At crawling speeds a damper's valve stays shut, and a small fixed leak has to do the damping. This disc provides it: 0.5 to 0.7 mm² in all, evenly placed.

It is the first of a stack of flat spring discs, 21.5 mm across, and lies directly on the valve's seat. From the valve's axis outward the neighbours are a 10 mm spigot that centres it, a 13 mm hub that clamps it, a pressure groove from 13 to 20 mm diameter, the seat from 20 to 21.5 mm, and open return ports from 22.3 mm, which must stay uncovered. The hub is 0.05 mm lower than the seat. At high flow the stack bends onto a dome of 20 mm radius, millions of times, and stress should stay below 1,200 MPa. There are two valves in a damper, so 8,000 a year.

Thickness comes first, since it sets both stress and leak. Wrapped on the 20 mm dome, a 0.2 mm disc sees 206,000 x 0.2 / (2 x 20 x 0.91) = 1,130 MPa, within the limit. It is blanked from hardened spring steel strip and tumbled, because a burr would hold the valve open or start a crack.

Two notches in the rim make the leak: 2 x 1.5 mm wide x 0.2 mm thick = 0.6 mm². They are opposite each other. Each is 2 mm deep, so it crosses the 0.75 mm seat and opens 1.25 mm into the pressure groove. The notch's width and the strip's thickness therefore set the area, and a small error in depth doesn't matter.

The outside is 21.5 mm, to cover the seat and stay clear of the return ports. The hole is 10.1 mm, for the spigot.

CAD program (CadQuery, mm):

```python
"""Bleed disc."""

import cadquery as cq

DISC_HOLE = 10.1
DISC_D = 21.5
DISC_T = 0.2
BLEED_W = 1.5
BLEED_DEPTH = 2


def ring(outer, bore, height):
    return cq.Workplane("XY").circle(outer / 2).circle(bore / 2).extrude(height)


def make_valve_disc():
    return ring(DISC_D, DISC_HOLE, DISC_T)


bleeds = (
    cq.Workplane("XY")
    .pushPoints([(DISC_D / 2, 0), (-DISC_D / 2, 0)])
    .rect(2 * BLEED_DEPTH, BLEED_W)
    .extrude(DISC_T)
)

result = make_valve_disc().cut(bleeds)
```
